For 50 robots a year: the piece between the pan reducer and the shoulder casting.

- Datum: the reducer's output face, z up.
- Reducer output: 118 mm across, standing 4 mm out of its housing; twelve M6 threads and a 6 mm dowel hole on an 88 mm circle.
- Shoulder: underside at z = 9, with a 150 mm bore 14 mm deep, twelve M6 threads on a 180 mm circle and one 6 mm dowel hole there. Its screws come from below.
- A cable tube, 36 mm across with a 56 mm flange, hangs through the middle on three M3 screws on a 48 mm circle.
- Angles about z, from x: the reducer's threads start at 0° and its dowel hole is at 15°; the shoulder's threads start at 15° and its dowel hole is at 180°; the tube's screws start at 15°.
- A loose stop piece circles outside: nothing beyond radius 99 mm, and beyond radius 89 mm nothing below z = -8, screw heads included.
- The shoulder's 16 mm stop pin hangs down to z = -5 at radius 106.5 mm and 180°, so its near side is at radius 98.5 mm.
- Load: 600 N m of torque and about 1,100 N m of overturning moment (estimate).

Two round registers must share one axis, so this is turned from 6061-T6 bar and drilled.

A 3 mm deep recess fits over the reducer's output, and a 149.95 mm spigot enters the shoulder. Between them a 10 mm web takes twelve M6 screws. Class 12.9 screws at 13 kN hold 12 × 13 kN × 0.15 × 0.044 m = 1,030 N m by friction, against 600. Overturning adds 4 × 1,100 / (12 × 0.088) = 4.2 kN to the worst one, well under its preload. Washers spread that preload on the aluminium.

The flange is 196 mm across, 1 mm inside the stop piece's circle and 0.5 mm clear of the shoulder's stop pin. It is 10 mm thick, from z = -1 to 9: the 6 mm screw heads below it end at z = -7, again 1 mm clear.

A dish of 104 mm on top gives room for the inner screws and the tube's flange. Two dowel holes, reamed 0.02 mm tight, hold the pins that clock reducer and shoulder.

The model, in FreeCAD:

```python
"""Turntable."""

import math
import FreeCAD as App
import Part
from FreeCAD import Vector

CLEARANCE = {6: 6.6}
PLAY = 0.05  # off a spigot that slips into its seat
PIN_TIGHT = 0.02  # a hole that holds a pin is reamed this much under it
REDUCER_TOP, REDUCER_OUT_D, REDUCER_OUT_PCD, REDUCER_OUT_N = 30, 118, 88, 12
PILOT = 3  # how deep an output enters the piece that it turns
TUBE_D = 36
SLEEVE_RIM = 10
HUB_WEB = 10
DISH = 104
BASE_H = 247
SEAT_1 = 210
SHOULDER_FOOT = BASE_H + 2
TURNTABLE_D, TURNTABLE_T, TURNTABLE_SPIGOT, TURNTABLE_PCD = 196, 10, 150, 180
TURNTABLE_TOP = SHOULDER_FOOT - SEAT_1 - REDUCER_TOP


def circle(pcd, count, start=0):
    """Points evenly spaced on a bolt circle."""
    return [(pcd / 2 * math.cos(a), pcd / 2 * math.sin(a)) for a in (math.radians(start + 360 * k / count) for k in range(count))]


def spun(profile):
    """The solid of an (r, z) outline turned about z."""
    points = [Vector(r, 0, z) for r, z in profile]
    return Part.Face(Part.makePolygon(points + points[:1])).revolve(Vector(0, 0, 0), Vector(0, 0, 1), 360)


def drill(top, points, d, depth):
    """Cylinders that go down from a face at height top."""
    return [Part.makeCylinder(d / 2, depth, Vector(x, y, top - depth)) for x, y in points]


def stepped(z, *steps, way=1):
    """The outline of steps (diameter, where it ends) from z on, with a lead-in on each edge. way: 1 outside, -1 in a bore."""
    points = []
    for k, (d, end) in enumerate(steps):
        rises = [way * (d - steps[i][0]) / 2 if 0 <= i < len(steps) else 1 for i in (k - 1, k + 1)]
        first, last = (0 if rise <= 0 else 0.5 for rise in rises)
        points += [(d / 2 - way * first, z), (d / 2, z + first), (d / 2, end - last), (d / 2 - way * last, end)]
        z = end
    return list(dict.fromkeys((round(r, 3), round(z, 3)) for r, z in points))


def make_turntable():
    spigot_top = TURNTABLE_TOP + 6
    outside = stepped(-PILOT, (128, TURNTABLE_TOP - TURNTABLE_T), (TURNTABLE_D, TURNTABLE_TOP), (TURNTABLE_SPIGOT - PLAY, spigot_top))
    inside = stepped(-PILOT, (REDUCER_OUT_D, 0), (TUBE_D + 0.3, HUB_WEB), (DISH, spigot_top), way=-1)
    hub = spun(outside + inside[::-1])

    web, flange = HUB_WEB + 1, TURNTABLE_T + 1
    dowel = math.floor(CLEARANCE[6]) - PIN_TIGHT
    holes = []
    # reducer screws
    holes += drill(HUB_WEB, circle(REDUCER_OUT_PCD, REDUCER_OUT_N), CLEARANCE[6], web)
    # flange screws
    holes += drill(TURNTABLE_TOP, circle(TURNTABLE_PCD, 12, 15), CLEARANCE[6], flange)
    # sleeve screws, M3
    holes += drill(HUB_WEB, circle(TUBE_D + SLEEVE_RIM + 2, 3, 15), 3, web)
    # reducer dowel
    holes += drill(HUB_WEB, circle(REDUCER_OUT_PCD, 1, 180 / REDUCER_OUT_N), dowel, web)
    # flange dowel
    holes += drill(TURNTABLE_TOP, circle(TURNTABLE_PCD, 1, 180), dowel, flange)
    return hub.cut(holes)


result = make_turntable()
Part.show(result)
```
